A crawler's track is closed round its wheels with one last hinge pin, and that pin must come out again in the field.

Take the middle of the chain as zero. The pin joins two outer links, from 32 to 43 mm on each side, with eyes of 22.5 mm on the left and 20 mm on the right. Between them a hardened sleeve, 62 mm long with a 22.3 mm bore, turns on it. It goes in from the left. A 4 × 30 mm spring pin is available to secure it.

Outside 46 mm, roller flanges pass 24 mm above the pin's axis. The track pulls with up to 35 kN if a stone jams it. Mud and grit reach the joint. One per track, 400 a year.

The pin has to hold like a pressed one yet be driven out on site. Its seats, 20.04 and 22.54 mm, are only 0.04 mm over their eyes, and positive stops do the securing.

On the left a head of 28 mm, 4 mm thick, stops on the link. On the right the pin reaches 51.5 mm and takes the spring pin through a cross hole 0.5 mm outside the link. The hole runs along the chain, and the head's radius is 14 mm, so both stay well under the roller flanges.

Small seat, 22 mm journal and large seat follow each other in size, so the pin slides through the left eye and the sleeve before it grips. It is 42CrMo4, turned, induction-hardened and ground. At 35 kN the 20 mm end shears at 17,500 / 315 = 56 MPa; the cross hole lies outside that section.

The part in CadQuery (millimetres):

```python
"""Master pin."""

import cadquery as cq

LINK_GAP = 40
LINK_T = 11
LINK_PLAY = 1
PIN_D = 22
CHAIN_PRESS = 0.08
LEFT_EYES = (34.5, 22.5)
RIGHT_EYES = (32, 20)
MASTER_HEAD, KEEPER_D = (28, 4), 4
LINK_HALF = LINK_T + LINK_PLAY / 2
LINK_Y = LINK_GAP / 2 + LINK_HALF
CHAIN_HALF = LINK_Y + LINK_HALF
KEEPER_AT = CHAIN_HALF + KEEPER_D / 2 + 0.5
SHOULDER_R = 0.5

right, left, head, tip = RIGHT_EYES[1] + CHAIN_PRESS / 2, LEFT_EYES[1] + CHAIN_PRESS / 2, CHAIN_HALF + MASTER_HEAD[1], -KEEPER_AT - 6

# Between the two seats: a shoulder on the right, a short cone on the left.
pin = (
    cq.Workplane("XZ")
    .moveTo(0, tip)
    .lineTo(right / 2 - 1, tip)
    .lineTo(right / 2, tip + 1)
    .lineTo(right / 2, -LINK_Y - SHOULDER_R)
    .tangentArcPoint((SHOULDER_R, SHOULDER_R))
    .lineTo(PIN_D / 2, -LINK_Y)
    .lineTo(PIN_D / 2, LINK_Y)
    .lineTo(left / 2, LINK_Y + 1)
    .lineTo(left / 2, CHAIN_HALF - SHOULDER_R)
    .tangentArcPoint((SHOULDER_R, SHOULDER_R))
    .lineTo(MASTER_HEAD[0] / 2, CHAIN_HALF)
    .lineTo(MASTER_HEAD[0] / 2, head - 1)
    .lineTo(MASTER_HEAD[0] / 2 - 1, head)
    .lineTo(0, head)
    .close()
    .revolve(360, (0, 0, 0), (0, 1, 0))
)
keeper_hole = cq.Workplane("YZ", origin=(0, 0, -KEEPER_AT)).circle(KEEPER_D / 2).extrude(PIN_D, both=True)

result = pin.cut(keeper_hole)
```
